- Carries the air cylinder of a batch gate over a sloping duct. 60 a year.
- Datum: the middle of the duct, 60 mm wide, and the plate's lower edge, 100 mm above the duct's top.
- A stainless post, 12 mm thick, stands beside the duct with its inner face 30 mm from the middle. It ends 100 mm above the datum edge and is the only support.
- The cylinder is 54 wide and lies flat against the front. Its M4 screws come from the front: one on the middle at 10 mm up, two at 23 mm to each side at 51 mm.
- On top, level with the post's end, sits a small arm held by two M4 screws from above, 30 mm apart.
- Greatest cylinder force: 200 N, up or down.

Screws enter this plate from two directions, and the ones from above decide its thickness. An M4 thread in the edge of 8 mm plate keeps 2 mm of metal on each side, so I choose 8 mm stainless 304, which also welds to the stainless post.

The shape is a plain 60 x 100 rectangle, laser cut. One long side lies against the post, which gives a 100 mm weld. The cylinder's 200 N acts 30 mm from that weld: 6 N m in the plane of the plate, under 1 MPa.

Three M4 holes are tapped through the face, so no nuts are needed behind. The two in the top edge are 10 mm deep.

CAD program (CadQuery, mm):

```python
"""Head plate: x from the duct's middle, y from the plate's front toward its back, z from the duct's top, so the brief's lower edge is z = 100."""

import math
import cadquery as cq

GATE_CYLINDER = (16, 50, 54, 21, 112, 8, 24, 8)
LOCATOR_CYLINDER = (16, 10, 54, 21, 72, 8, 24, 8)
MOUNT_INSET = 15
DUCT_W = 60
HEAD_T = 8
HEAD_Z = 100
HEAD_H = 100
GATE_CYLINDER_Z = 95
COUNT_ARM_SCREW_X = (-15, 15)
PITCH = {4: 0.7, 5: 0.8, 6: 1, 8: 1.25, 10: 1.5, 12: 1.75, 16: 2, 22: 1, 30: 1.5}


def tan(angle):
    return math.tan(math.radians(angle))


def tap(d, depth):
    """A blind thread, with the tap drill's hole and point under it."""
    core, deep = round(d - PITCH[d] + 0.01, 1), depth + 3 * PITCH[d]
    return (
        cq.Workplane("XZ")
        .polyline([
            (0, 0),
            (d / 2, 0),
            (d / 2, -depth),
            (core / 2, -depth),
            (core / 2, -deep),
            (0, -deep - core / 2 / tan(59)),
        ])
        .close()
        .revolve(360, (0, 0), (0, 1))
    )


def cylinder_holes(cylinder):
    """(x, z) of the four holes through a twin-rod cylinder."""
    return [(0, -MOUNT_INSET), *[(side * (cylinder[2] / 2 - 4), -cylinder[4] / 2) for side in (-1, 1)], (0, MOUNT_INSET - cylinder[4])]


def mount_holes(cylinder):
    """The three that take screws."""
    return cylinder_holes(cylinder)[1:] if cylinder == LOCATOR_CYLINDER else cylinder_holes(cylinder)[:3]


part = (
    cq.Workplane("XY", origin=(0, 0, HEAD_Z))
    .box(DUCT_W, HEAD_T, HEAD_H, centered=(True, False, False))
    .copyWorkplane(cq.Workplane("XZ"))
    .pushPoints([(x, GATE_CYLINDER_Z - z) for x, z in mount_holes(GATE_CYLINDER)])
    .hole(4)
)
for x in COUNT_ARM_SCREW_X:
    part = part.cut(tap(4, 10).translate((x, HEAD_T / 2, HEAD_Z + HEAD_H)))

result = part
```
